Design the casing wall of a chip conveyor on the side away from its drive; it is wet with coolant, and a jam can push it lengthwise with 3,900 N at the head shaft's height and 7,800 N at the tail axle's. With x in mm from the casing's front and z from its underside, it joins a floor from x = 305 to 2,690, a half-round tail of radius 64 about (2,690, 64), a bar at z = 128 to 136 from there to 2,790, a head cover with its underside at 188 up to x = 440, a lifting bar flush at 191 up to 490, then hoods lapping it down to 116 and an infeed resting at 139. A 25 mm shaft slides in from the front at z = 69 and stops at x = 305, M6 screws pass at (41, 33), (41, 105), (64, -10), (170, -10) and (276, -10), and M6 clinch nuts sit at (177.5, 27) and (177.5, 111); 200 a year.

Nearly everything in the casing takes its position from this wall, so it is one flat plate of 3 mm S235, laser-cut with all its edges and holes together. Steel of this grade welds readily to the floor, tail and hoods.

Behind the head the plate is 139 high. A jam on the return run can load that section with 7,800 / (139 x 3) = 19 MPa, close to mid-height, as the shaft lies at 69 and the tail axle at 64.

The shaft's slot is open at the front and 34 wide, which leaves 4.5 above and below the shaft. It ends at x = 317.5, where it stops the shaft with its centre at 305.

The top edge steps from 188 under the head cover to 191 beside the lifting bar, then down to 139 under the hood, with a radius of 10 in that inner corner. At the outlet the plate hangs 20 below the floor's level to take the skirt's screws. At the tail it follows the round end, and an arm 11 high runs on beside the bar. Holes are 6.6 for the screws and 8.75 for the clinch nuts.

The model, in build123d:

```python
"""Near side plate."""

import math
from build123d import *

PLATE = 3
SHEET = 2
WIDTH, HEIGHT = 597, 191
SIDE_Y = WIDTH / 2 - SHEET  # outer face of a side plate
OUTLET_L, OUTLET_DROP = 305, 20  # the open underside of the head
BAR_X = 440
BAR_W = 50
HOOD_X = BAR_X + BAR_W
RAIL_Z = 13
SILL_ROOT = 10  # where the side plates step down under the front hood
PITCH, HEAD_TEETH = 31.75, 9
SLATS = 160
TAIL_PITCHES = 8
ROLLER = 19.05
RUN = (SLATS - (HEAD_TEETH + TAIL_PITCHES) / 2) / 2  # pitches in each straight run
HEAD_R, TAIL_R = (PITCH / 2 / math.sin(math.pi / n) for n in (HEAD_TEETH, TAIL_PITCHES))
RETURN_Z = RAIL_Z + ROLLER / 2
HEAD_X, HEAD_Z = 285, RETURN_Z + HEAD_R
TAIL_X, TAIL_Z = HEAD_X + RUN * PITCH, RETURN_Z + TAIL_R  # the tail axle
INFEED_X = 1774
INFEED_L = 1016
INFEED_W = 635
END_X = INFEED_X + INFEED_L
KNEE_Z, FLARE = 160, INFEED_W / 2 - SIDE_Y  # top and width of the chute's 45 degree flare
SILL_Z = KNEE_Z - FLARE
TROUGH_H = 2 * TAIL_Z  # the tail shell is centred on the axle, so that the cleats sweep it
SHAFT = 25
SLOT_W, TAKE_IN, TAKE_OUT = 34, 20, 25  # travel toward the tail and toward the head
SPLICE_X = 41
SPLICE_PITCH = 36
COVER_X = HEAD_X - TAKE_OUT - SHAFT / 2
COVER_SCREWS = [(-70, -42), (-70, 42)]  # the shaft shield passes between their nuts
SKIRT_X = 33
SKIRT_T = 2
STRIP_Z = -10
SKIRT_L = OUTLET_L + SKIRT_T - SKIRT_X
SKIRT_MID_X = SKIRT_X + SKIRT_L / 2
SIDE_SCREWS = [106 * k for k in (-1, 0, 1)]
M6_CLEAR = 6.6
CLINCH_HOLE = 8.75
SIDES = (-1, 1)

with BuildPart() as plate:
    with BuildSketch(Plane.XZ) as outline:
        with BuildLine():
            tail = CenterArc((TAIL_X, TAIL_Z), TROUGH_H / 2, -90, 150)
            Polyline(tail @ 1, ((tail @ 1).X, TROUGH_H), (END_X, TROUGH_H), (END_X, SILL_Z), (HOOD_X, SILL_Z), (HOOD_X, HEIGHT), (BAR_X, HEIGHT),
                     (BAR_X, HEIGHT - PLATE), (0, HEIGHT - PLATE), (0, -OUTLET_DROP), (OUTLET_L, -OUTLET_DROP), (OUTLET_L, 0), tail @ 0)
        make_face()
        fillet(outline.vertices().sort_by_distance((HOOD_X, SILL_Z))[0], SILL_ROOT)
        with Locations((0, HEAD_Z)):  # the head shaft slides in along this slot
            SlotCenterToCenter(2 * (HEAD_X + TAKE_IN - (SLOT_W - SHAFT) / 2), SLOT_W, mode=Mode.SUBTRACT)
        with Locations(*[(SPLICE_X, HEAD_Z + s * SPLICE_PITCH) for s in SIDES], *[(SKIRT_MID_X + x, STRIP_Z) for x in SIDE_SCREWS]):
            Circle(M6_CLEAR / 2, mode=Mode.SUBTRACT)
        with Locations(*[(COVER_X + x, HEAD_Z + z) for x, z in COVER_SCREWS]):
            Circle(CLINCH_HOLE / 2, mode=Mode.SUBTRACT)
    extrude(amount=PLATE / 2, both=True)

result = plate.part
```
